- Closes the top of a slot that holds a syringe's flange, and takes the thrust when the syringe is pushed onto a vial.
- Datum: the syringe's axis, at the top of the block beneath; x to the right, y to the back.
- Block beneath: x 16 to 43, y -14 to 34. Its pocket for the flange spans x 16 to 28 and is open toward the syringe.
- Screws: M4 x 20 at (23, 18) and (23, 28) pass through the block and need at least 6 of thread in the jaw, whose top is 8.5 down. An M4 x 12 at (34, -7) threads into the block.
- The flange slides in along x and may arrive up to 2 mm high.
- Load: 25 N upward, near (22, 0).
- It is handled when syringes are changed. One per machine, 25 a year.

A flat plate does the job, milled from 6061-T6 to the block's own outline of 27 x 48.

At 4.76 thick, the long screws keep 20 - 8.5 - 4.76 = 6.7 of thread in the jaw. Strength is no issue. Suppose only the rear screws held: 25 N acts 18 in front of the first, and the section there is 27 less a 4.5 hole. The stress is 450/(22.5 x 4.76²/6) = 5 MPa. The third screw stands outside the pocket and keeps the front half from lifting.

The lower edge toward the syringe has a 30 degree ramp, 2 high and 3.5 long. It presses a high flange down into the slot as the jaw closes. The ramp runs along the whole edge, so it is one straight cut.

The other edges have 0.5 bevels and the corners a radius of 2, because hands and gloves come here.

The model, in CadQuery:

```python
"""Right flange lid."""

import math
import cadquery as cq

CLEAR = {3: 3.4, 4: 4.5, 5: 5.5, 6: 6.6, 8: 9}  # ISO 273 medium
LEAD_IN = 0.5
CATCH_X = (16, 43)
CATCH_Y = (-14, 34)
CATCH_LID = 4.76
RAMP = 2
RAMP_ANGLE = 30
RAMP_RUN = RAMP / math.tan(math.radians(RAMP_ANGLE))
CATCH_SCREWS, CATCH_LID_SCREW = [(23, 18), (23, 28)], (34, -7)

(mouth, end), (front, back) = CATCH_X, CATCH_Y

lid = (
    cq.Workplane("XY", origin=(mouth, front, 0))
    .box(end - mouth, back - front, CATCH_LID, centered=False)
    .edges("|Z")
    .fillet(2)
    .faces("|Z")
    .edges()
    .chamfer(LEAD_IN)
)

ramp = (
    cq.Workplane("XZ", origin=(0, back, 0))
    .polyline([(mouth, 0), (mouth + RAMP_RUN, 0), (mouth, RAMP)])
    .close()
    .extrude(back - front)
)

result = (
    lid.cut(ramp)
    .faces(">Z")
    .workplane(origin=(0, 0, CATCH_LID))
    .pushPoints([*CATCH_SCREWS, CATCH_LID_SCREW])
    .hole(CLEAR[4])
)
```
